Three stacked circuit boards in a space rover need a wall of insulation that can be put on, and taken off, with all leads plugged in.

- Boards: octagons, 96 mm across flats. Plugs reach 49.5 mm from the axis; leads outside run from 53 mm on.
- The wall stands 0.3 mm above the deck and carries a lid at 70.8 mm.
- Plugs are 4.25 mm high, with contacts at 1.25 mm pitch. Sides are S0 to S7, anticlockwise from above. Places are mm right of a side's middle, seen from outside, then the number of contacts:
  - board face 9.6 above the deck: S0 -10/2, 0/4, 10/2; S2 0/12; S4 -10/2, 0/4, 10/2; S5 9/1; S6 -10/5
  - 25.2: S0 -10/2; S1 0/2; S2 0/12; S3 0/2; S5 0/2; S6 9/4; S7 -10/2, 8/3
  - 40.8: S1 -10/2, 0/2; S2 -10/2, 0/2, 10/2; S3 0/2, 10/3; S5 -10/2, 0/2; S6 -10/5, 0/2, 9/4; S7 0/2
- Two a year.

Closed holes would mean threading every lead through the wall. So each lead gets a slot that runs from its plug down to the lower edge, and the sleeve simply drops over the finished wiring. Slots that overlap merge into one.

I cut it from 0.3 mm PET film by laser and fold it warm into an octagon with 4 mm inside radii. The inner faces lie 50.5 mm from the axis, 1.0 mm outside the plugs and well inside the outer leads. The height is 70.5 mm, from the deck's film to the lid.

A slot is 1.6 mm plus 1.25 mm for each contact wide, so a two-way lead has 4.1 mm. It ends 4.65 mm above its board's face, 0.4 mm over the plug. The film's two ends each stop 0.5 mm short of one corner, where tape closes the seam.

The part in CadQuery (millimetres):

```python
"""Stack sleeve. z = 0 lies 74 mm below the deck's upper face, and side S0 faces -y."""

import math
import cadquery as cq

CORNER = 22.5
Z_DECK = 70
DECK_T = 4
Z_DECK_TOP = Z_DECK + DECK_T
BOARD_T = 1.6
SPACER_LOW = 8
SPACER_HIGH = 14
SPACER_TOP = 30
Z_BOARD = {name: Z_DECK_TOP + SPACER_LOW + k * (SPACER_HIGH + BOARD_T) for k, name in enumerate(("processor", "driver", "power"))}
PLUG_H = 4.25
DRIVE_SOCKET, LOGIC_SOCKET = (6, 9, 4), (6, -10, 5)
SOCKETS = {
    "power": {**{f"J{k + 1}": (k, 0, 2) if k % 4 else (k + 1, -10, 2) for k in range(8)},
              "J9": (2, 10, 2), "J10": (2, -10, 2), "J11": DRIVE_SOCKET, "J12": LOGIC_SOCKET, "J13": (3, 10, 3)},
    "driver": {"J1": DRIVE_SOCKET, "J2": (2, 0, 12), "J3": (3, 0, 2), "J4": (7, -10, 2), "J5": (7, 8, 3), "J6": (5, 0, 2), "J7": (1, 0, 2), "J8": (0, -10, 2)},
    "processor": {"J1": LOGIC_SOCKET, "J2": (2, 0, 12), "J3": (0, 0, 4), "J4": (4, 0, 4), "J5": (0, -10, 2), "J6": (0, 10, 2),
                  "J7": (4, -10, 2), "J8": (4, 10, 2), "J9": (5, 9, 1)},
}
SLEEVE_R, SLEEVE_SEAM, SLEEVE_TOP = 50.8, 0.5, Z_BOARD["power"] + BOARD_T + SPACER_TOP
FILM_T = 0.3
FILM_CORNER = 4


def octagon(r, radius):
    """An octagonal prism of the sleeve's height, r to its flats, with every corner rounded but the seam's, on +x."""
    return (
        cq.Workplane("XY", origin=(0, 0, Z_DECK_TOP + FILM_T))
        .polygon(8, 2 * r / math.cos(math.radians(CORNER)))
        .extrude(SLEEVE_TOP - Z_DECK_TOP - FILM_T)
        .edges("|Z").edges("not >X").fillet(radius)
    )


def stack_sleeve():
    """The outline, heights and slots of the insulation round the boards. Each lead's slot is open below, and is taped shut when the sleeve is on."""
    # The seam's two ends are square to their sides, so the gap is a wedge
    corner = math.radians(CORNER)
    apex = SLEEVE_R / math.cos(corner) - SLEEVE_SEAM / math.sin(corner)
    reach = 5
    seam = (
        cq.Workplane("XY", origin=(0, 0, Z_DECK))
        .polyline([(apex, 0), (apex + reach, -reach * math.tan(corner)), (apex + reach, reach * math.tan(corner))])
        .close()
        .extrude(SLEEVE_TOP + 1 - Z_DECK)
    )
    sleeve = (
        octagon(SLEEVE_R, FILM_CORNER + FILM_T)
        .cut(octagon(SLEEVE_R - FILM_T, FILM_CORNER))
        .cut(seam)
        .rotate((0, 0, 0), (0, 0, 1), -90 - CORNER)
    )

    for board in SOCKETS:
        for side, along, ways in SOCKETS[board].values():
            half = 0.8 + 0.625 * ways
            top = Z_BOARD[board] + BOARD_T + PLUG_H + 0.4
            window = (
                cq.Workplane("XY", origin=(along, -SLEEVE_R, (Z_DECK + top) / 2))
                .box(2 * half, 4 * FILM_T, top - Z_DECK)
                .edges("|Y").fillet(1)
                .rotate((0, 0, 0), (0, 0, 1), 45 * side)
            )
            sleeve = sleeve.cut(window)
    return sleeve


result = stack_sleeve()
```
